A robot vacuum cleaner has its power switch behind a small opening in the side wall, and I need the cover that closes it. The owner opens it perhaps a few times a year, with a fingernail, and pushes it back by hand.

The opening is a slot with round ends, 22 mm long and 10.5 mm high, cut straight sideways through a wall 2.5 mm thick. The wall is curved to a radius of 164.6 mm, and the slot's centre lies 36.6 mm behind the curve's centre. The switch's board begins 2 mm inside the wall at its nearest corner.

The cover should follow the wall's outer face, stay in when the robot bumps into things, and keep dust out. Yearly need: 100,000.

It must hold by itself, yet come out with a nail, so I make it a soft plug in moulded TPE.

The grip comes from a rim deeper in the wall. It is 0.1 mm larger than the slot on every side and 1.6 mm deep. The plug is hollow behind a 2.4 mm face, which leaves the rim about 1 mm thick along its sides, so it can give way as it is pushed in. It ends 0.2 mm inside the wall, well short of the switch's board.

The visible face is a lip on the wall's outside, 1 mm thick, curved like the wall and reaching 1 mm past the slot all round. Between lip and rim the plug is smaller than the slot, with a gap of 0.35 mm that grows to 0.9 mm at the rear end. This leaves a groove at most 1 mm deep, and the soft rim strips over the mould's steel there. The gate sits on the rim, which the wall hides.

The lip stops the cover at the wall's face. The slot is straight, so without a lip a finger that pushes the cover 1.4 mm too deep would drive the rim out of the wall, and the cover would drop inside against the switch's board. The lip also gives the nail an edge to lift, where it would otherwise find only the rim 1.1 mm down. At the rear end the lip's underside is flat while the wall curves away, which leaves 0.5 mm at the edge to let the nail in. The nearest vents lie 2 mm from the slot, so the lip clears them by 1 mm. Its outermost point stays 0.8 mm within the wall's widest, so furniture that the robot runs along doesn't catch it.

The model, in build123d:

```python
"""Port cover. A hollow plug, whose thin rim grips the wall and whose lip stops it there; a nail gets under the lip's rear end."""

import math
from build123d import *

DRAFT = 0.6  # used where no other draft is given; this shallow, soft part is drawn with none
BODY_R = 165
SHOULDER_R = 164.3
SKIRT = 21.5
SHOULDER = 74.5
SIDE_DRAFT = math.degrees(math.atan((BODY_R - SHOULDER_R) / (SHOULDER - SKIRT)))
VENT_Z = 49.4
PORT_X, PORT_L, PORT_H, NAIL_NOTCH = 36.6, 22, 10.5, 0.6


def polygon(*points, r=0):
    with BuildSketch() as s:
        Polygon(*points, align=None)
        if r:
            fillet(s.vertices(), r)
    return s.sketch


def slot(x0, x1, y, h):
    with BuildSketch() as s:
        with Locations(((x0 + x1) / 2, y)):
            SlotOverall(x1 - x0, min(h, x1 - x0 - 0.2)) if x1 - x0 > h else SlotOverall(h, x1 - x0, rotation=90)
    return s.sketch


ALONG_Y = Plane.XZ


def prisms(sketches, start, end, draft=DRAFT, plane=Plane.XY):
    """The sketches extruded from start to end; they narrow that way by the draft."""
    base, way, solids = plane.offset(start), plane.z_dir * (end - start), []
    for sketch in sketches if isinstance(sketches, list) else [sketches]:
        for face in sketch.faces():
            solid = Solid.extrude(base * face, way)
            walls = [f for f in solid.faces() if abs(f.normal_at().dot(plane.z_dir)) < 0.01]
            solids.append(solid.draft(walls, Plane(base.origin, z_dir=way), draft) if draft else solid)
    return solids


def turned(*profile, x=0, y=0):
    """A solid of revolution about an upright axis, from points (radius, z)."""
    return Pos(x, y) * Solid.revolve(Plane.XZ * polygon(*profile).face(), 360, Axis.Z)


def wall_r(z, inset=0):
    """Radius of the body's drafted side at a height."""
    return BODY_R - inset - (z - SKIRT) * math.tan(math.radians(SIDE_DRAFT))


def drum(inset, low=0, high=90):
    return turned((0, low), (wall_r(low, inset), low), (wall_r(high, inset), high), (0, high))


def port_outline(inset=0):
    return slot(PORT_X - PORT_L / 2 + inset, PORT_X + PORT_L / 2 - inset, VENT_Z, PORT_H - 2 * inset)


with BuildPart() as p:
    # lip on the wall's outside; its underside is flat at the rear end, where the wall curves away and lets the nail in
    add(prisms(port_outline(-1), 157.8, 170, 0, ALONG_Y)[0] & drum(-1))
    add(drum(0), mode=Mode.SUBTRACT)
    # rim, and the neck that joins it to the lip
    add(prisms(port_outline(-0.1), 150, 170, 0, ALONG_Y)[0] & drum(1.1))
    add(prisms(port_outline(0.35) & Pos(-NAIL_NOTCH, 0) * port_outline(0.3), 150, 170, 0, ALONG_Y)[0] & drum(-0.5))
    add([drum(2.7), prisms(port_outline(0.9) & Pos(-NAIL_NOTCH, 0) * port_outline(0.85), 150, 170, 0, ALONG_Y)[0] & drum(1.4)], mode=Mode.SUBTRACT)

result = p.part
```
